This post on the cabinet's front holds an oven door shut: a sprung catch in the door drops behind it.

- Datum: the post's axis and the cabinet's front face.
- Cabinet: a 9 mm hole, with a fixed M8 nut whose thread lies 3.4 to 10.5 mm behind the face.
- Catch: a 3 mm plate, its front face 27.2 mm in front of the cabinet when shut. Its edge rests 3.8 mm to the right of the axis. A spring lets it move further right, and closing the door must push it aside.
- Door: the post enters through a 23 mm hole centred 2 mm left of the axis.
- The post must adjust in depth by at least 1.5 mm either way, to set the seal's squeeze, and then stay set.
- Load: 150 N when someone tugs the closed door, on one side of the post only.
- It is rubbed at every closing, and coating can't be renewed.
- Quantity: 1,500 a year.

Depth has to be adjustable and the cabinet offers an M8 thread, so the strike is a turned screw with a head. I use 303: it machines well, and there is no coating for the catch to rub off.

The nose is a cone from 4 to 16 mm. Its tip has a 2 mm radius and so passes inside the catch's edge, which rests 3.8 mm off the axis; the cone then pushes the catch aside. Behind the head a 7 mm neck lets it drop back, with 0.3 mm between edge and neck. The catch then overlaps the head by 4.2 mm. The 16 mm head passes the door's hole with at least 1.5 mm to spare.

A collar with flats 13 mm across takes a spanner. The thread runs to 6.5 mm in front of the cabinet, which leaves room for a 4 mm locknut and 2.5 mm of inward adjustment.

The weakest section is the 6.2 mm thread relief. With the pull at the head's rim it sees 150 × 8/23.4 + 150/30 = 56 MPa, far below yield.

The part in build123d (millimetres):

```python
"""Strike."""

from build123d import *

FRONT_Y = -67
CATCH_T = 3
CATCH_Z = -42.8
STRIKE_NECK = 7
STRIKE_HEAD = 16
STRIKE_THREAD, STRIKE_CATCH = 12, -FRONT_Y + CATCH_Z + CATCH_T + 0.05
STRIKE_TIP = STRIKE_CATCH + 9
STRIKE_SHANK, STRIKE_NOSE = [(3.2, -STRIKE_THREAD), (4, 0.8 - STRIKE_THREAD), (4, 9), (STRIKE_HEAD / 2, 9)], [(2, STRIKE_TIP), (STRIKE_HEAD / 2, STRIKE_CATCH + 1.5)]
STRIKE_GROOVES, STRIKE_FLATS = [(6.2, 6.5, 9), (STRIKE_NECK, 15, STRIKE_CATCH)], [(8, 16, 6.5)]
RIGHT, LEFT, BACK, FRONT, UP, DOWN = (Vector(v) for v in [(1, 0, 0), (-1, 0, 0), (0, 1, 0), (0, -1, 0), (0, 0, 1), (0, 0, -1)])
ON = (Align.CENTER, Align.CENTER, Align.MIN)
CUT = Mode.SUBTRACT


def at(way, x, y, z):
    """An upright place whose z axis points that way."""
    return Plane((x, y, z), x_dir=RIGHT if way.Z else UP.cross(way), z_dir=way).location


def turned(*outline, mode=Mode.ADD):
    """Revolves an outline of (radius, z) about the z axis."""
    with BuildPart() as ring:
        with BuildSketch(Plane.XZ):
            Polygon(*outline, align=None)
        revolve(axis=Axis.Z)
    add(ring.part, mode=mode)


def groove(d, low, high):
    turned((d / 2, low), (20, low), (20, high), (d / 2, high), mode=CUT)


def flats(spans, *ways):
    for low, high, height in spans:
        with Locations(*[at(way, *(way * height + UP * (low + high) / 2)) for way in ways]):
            Box(20, high - low, 10, align=ON, mode=CUT)


with BuildPart() as strike:
    turned((0, -STRIKE_THREAD), *STRIKE_SHANK, *STRIKE_NOSE[::-1], (0, STRIKE_TIP))
    for cut in STRIKE_GROOVES:
        groove(*cut)
    flats(STRIKE_FLATS, RIGHT, LEFT)

result = strike.part
```
